A camera pod on the side of a balloon probe needs a cover against sun and rain, above all over the joint at the rear of its housing.

Measure x outward from the hull axis, y along the camera's view, and heights from the hull's seam.
- Housing: flat top at 46.5 mm, joint at y 6, front face at y 70. The flat part of its top ends at x 188, and its side stands at x 195.
- Fixing points, both for M2 screws and level at 47 mm: (182, 40) on the housing, (176, -9) on its bracket.
- The bracket's top is level as far as a line from (138, -4) to (187, -20). Behind that it falls away at 14°.
- Hull radius at this height: 137.7 mm.
- Nothing may stand ahead of the front face, where it would enter the picture.
- Make one a year.

This is a thin roof with two fixing points, so it is laser-cut from 0.91 mm aluminium and bent once. The level part rests on both screw points, half a millimetre above the housing.

At the joint a sheet that reached x 189 would cover the whole flat top. But the housing's rounded shoulder runs on to x 195, so the outer 6 mm of the joint would lie open to the rain. This sheet therefore reaches x 197 there, 2 mm past the housing's side. Its front edge is an arc that ends at about y 68, so the picture stays clear. The price is that it shades the housing and not the lens glass itself. The inner edge follows the hull with a 0.3 mm gap.

Behind the given line the sheet folds down by 14°, with a 1.5 mm inside radius, and lies along the bracket. Water on that facet runs to the rear, away from the lens. The two 2.4 mm holes take M2 screws.

The part in build123d (millimetres):

```python
"""Visor. The origin is the crease's inner end, at (138, -4) and height 47 in the brief's measures; x runs along the crease, and z = 0 is the level part's underside."""

from math import radians, sqrt
from build123d import *

THIN = 0.91
M2_CLEAR = 2.4
HULL_R = 150
SIDE_R = 96
SIDE_X = HULL_R - SIDE_R
VISOR_Z, VISOR_FOLD, VISOR_BEND_R = 47, 14, 1.5
VISOR_OUTLINE = ((128, 48), (162, 68), (198, 44), (196, -32), (141, -24))  # at the joint, 2 past the housing's side
VISOR_CREASE = ((138, -4), (187, -20))
VISOR_SCREWS = ((182, 40), (176, -9))


def hull_radius(z, off=0.0):
    return SIDE_X + sqrt((SIDE_R + off) ** 2 - z**2)


CREASE = Plane((*VISOR_CREASE[0], VISOR_Z), x_dir=Vector(VISOR_CREASE[1]) - Vector(VISOR_CREASE[0]), z_dir=(0, 0, 1))


def visor_flat():
    """The blank, with the crease along x."""
    with BuildSketch() as plan:
        with BuildLine():
            ThreePointArc(*VISOR_OUTLINE[:3])
            Polyline(*VISOR_OUTLINE[2:], VISOR_CREASE[0], VISOR_OUTLINE[0])
        make_face()
        Circle(hull_radius(VISOR_Z) + 0.3, mode=Mode.SUBTRACT)
        with Locations(*VISOR_SCREWS):
            Circle(M2_CLEAR / 2, mode=Mode.SUBTRACT)
    return CREASE.to_local_coords(plan.face().moved(Pos(0, 0, VISOR_Z)))


flat, hinge = visor_flat(), Axis((0, 0, -VISOR_BEND_R), (1, 0, 0))
zone = radians(VISOR_FOLD) * (VISOR_BEND_R + 0.43 * THIN)
facet = flat.split(Plane.XZ.offset(zone)).moved(Pos(0, zone, 0)).rotate(hinge, VISOR_FOLD)
with BuildPart() as part:
    extrude(flat.split(Plane.ZX), amount=THIN, dir=(0, 0, 1))
    revolve(faces().sort_by(Axis.Y)[0], hinge, VISOR_FOLD)
    extrude(facet, amount=THIN, dir=Vector(0, 0, 1).rotate(Axis.X, VISOR_FOLD))

result = part.part
```
